Both eyes of a toy robot must glow blue from a single lamp inside its hollow head. The datum is the point midway between the eyes, in the plane where the head's front and rear halves meet.

- The front wall has two holes, 8.4 mm either side of the datum. The one on the robot's right is round, 6.54 mm. The other is as high but 0.6 mm longer sideways.
- At the holes the 1 mm wall has its outer face about 20.6 mm forward. Its inside curves back to about 17 mm forward at 12 mm from the middle.
- A mask outside has 6.8 mm openings, ringed by rims whose faces lie about 22.4 mm forward at mid-opening and slope back outward.
- The 5 mm lamp stands upright in the datum plane, with its tip 4 mm below the datum.
- Fitted from inside the head, by hand. No sharp edges where a child can touch.
- 100,000 a year.

Light has to pass from inside the head to two openings, so the piece is moulded in clear blue SAN in a polished mould. Joining both eyes by a bar makes one piece to handle, and neither eye can be pushed out forward.

The bar is 24 mm long, 7.2 mm wide and 1.2 mm thick. It lies 14.2 to 15.4 mm forward, clear of the curved wall. Two pins run from it to 22.3 mm, about level with the mask's rims at mid-opening, and their tips are rounded by 1.8 mm for the child's fingers.

The pins taper from 6.55 mm to 6.4 mm and have about 0.1 mm of play in the holes. The longer hole takes up any error in their spacing. Each pin is cored from behind, which leaves walls of 1.3 to 1.5 mm that cool without sinks.

No shoulder meets the wall, so a simple jig must hold the depth while the glue sets.

The part in build123d (millimetres):

```python
"""Eye lens. x runs to the robot's left, y up and z forward; the datum midway between the eyes is at (0, 275.5, 0)."""

import math
from build123d import *

RIB_DRAFT = 0.6  # degrees, on the outside of the pins
EYE = (8.4, 275.5)
EYE_D = 6.4
EYE_BAR_H, EYE_TIP_H = 14.2, 22.3


def tan(degrees):
    return math.tan(math.radians(degrees))


def flipped(outline):
    return [(-p[0], *p[1:]) for p in reversed(outline)]


def both(half):
    """A symmetric outline from its right half."""
    return half + flipped([p for p in half if p[0]])


def cone(at, d, h0, h1, draft=0):
    """A round solid, of diameter d at h0 and narrower by the draft toward h1."""
    plane = Plane((*at, h0), x_dir=(0.6, 0.8, 0), z_dir=(0, 0, h1 - h0))
    length = abs(h1 - h0)
    return Solid.make_cone(d / 2, d / 2 - length * tan(draft), length, plane) if draft else Solid.make_cylinder(d / 2, length, plane)


with BuildPart() as lens:
    with BuildSketch(Plane.XY.offset(EYE_BAR_H)):
        with Locations((0, EYE[1])):
            SlotCenterToCenter(2 * EYE[0], EYE_D + 0.8)
    extrude(amount=1.2)
    add([cone(at, EYE_D + 0.15, EYE_BAR_H, EYE_TIP_H, RIB_DRAFT) for at in both([EYE])])
    fillet(lens.edges().group_by(Axis.Z)[-1], 1.8)
    add([cone(at, EYE_D - 2.4, EYE_BAR_H, EYE_TIP_H - 1.5, 2) for at in both([EYE])], mode=Mode.SUBTRACT)

result = lens.part
```
